Background: a dispensing head finds its workpiece with a touch probe, and this part holds the probe under the head's frame. Datum: the probe's axis, and the frame's lower end face as z = 0. x points outward and y across.

- The frame ends in two plates lying face to face. One spans x −10 to 6 and y ±33, with M6 threads at x −2, y ±22. The other spans x −32 to −10 and y ±52, with M6 threads at x −21, y ±38. All threads are 14 mm deep.
- The first plate has a notch 20 mm wide above the probe, for its solder lugs and wires.
- The probe has an M12 thread 20 mm long, with a Ø22 body below it.
- A touch pushes along the axis with less than 20 N.
- No screw head may stand below the part.
- Indoors, 30 a year.

The load is next to nothing, so the probe's thread sets the thickness: 20 mm gives the M12 its full length. The part is a flat plate milled from 6061-T6 in two holdings. It needs no tooling of its own at this number.

It is 92 × 96 mm and reaches under both frame plates, so two screws go into each and tie them together at the bottom. The M6 heads are sunk 6.5 mm, just under the surface. The M12 thread goes right through, which lets the solder lugs stand up into the notch.

The inner edge lies flush with the frame at x = −32. The outer edge runs on to x = 60. The four upright corners are rounded to 4 mm.

CAD program (FreeCAD, mm):

```python
"""Probe block. Here the probe's axis is at x = 90, y = 0, the frame's lower end face is at z = 850, and z points down."""

import FreeCAD as App
import Part
from FreeCAD import Vector


def drilled(level, points, d, depth):
    """Cylinders from the mouths at that level, down along -z."""
    return [Part.makeCylinder(d / 2, depth, Vector(x, y, level - depth)) for x, y in points]


def clear(level, points, d, depth, sink):
    return drilled(level, points, CLEARANCE[d], depth) + drilled(level, points, COUNTERBORE[d], sink)


def tapped(level, points, d, depth):
    return drilled(level, points, d, depth)


def grid(firsts, seconds):
    return [(a, b) for a in firsts for b in seconds]


def both(size, middle=0):
    return middle - size, middle + size


CLEARANCE = {3: 3.4, 4: 4.5, 5: 5.5, 6: 6.6, 8: 9, 10: 11, 12: 13.5, 16: 17.5, 20: 22}
COUNTERBORE = {3: 6.5, 4: 8, 5: 10, 6: 11, 8: 15, 10: 18, 12: 20, 16: 26, 20: 33}
HEAD_END = 850
PROBE_BLOCK = (58, 150, 48, 20)
PROBE_X = 90
PROBE_BOLTS = (grid((88,), both(22)), grid((69,), both(38)))
PROBE_BLOCK_HOLES = {
    "bolts": clear(HEAD_END + PROBE_BLOCK[3], PROBE_BOLTS[0] + PROBE_BOLTS[1], 6, PROBE_BLOCK[3], 6.5),
    "probe": tapped(HEAD_END + PROBE_BLOCK[3], [(PROBE_X, 0)], 12, PROBE_BLOCK[3])}

x0, x1, half, thick = PROBE_BLOCK
holder = Part.makeBox(x1 - x0, 2 * half, thick, Vector(x0, -half, HEAD_END))
holder = holder.makeFillet(4, [e for e in holder.Edges if e.BoundBox.ZLength > thick / 2])
for cutters in PROBE_BLOCK_HOLES.values():
    holder = holder.cut(cutters)

result = holder.removeSplitter()
Part.show(result)
```
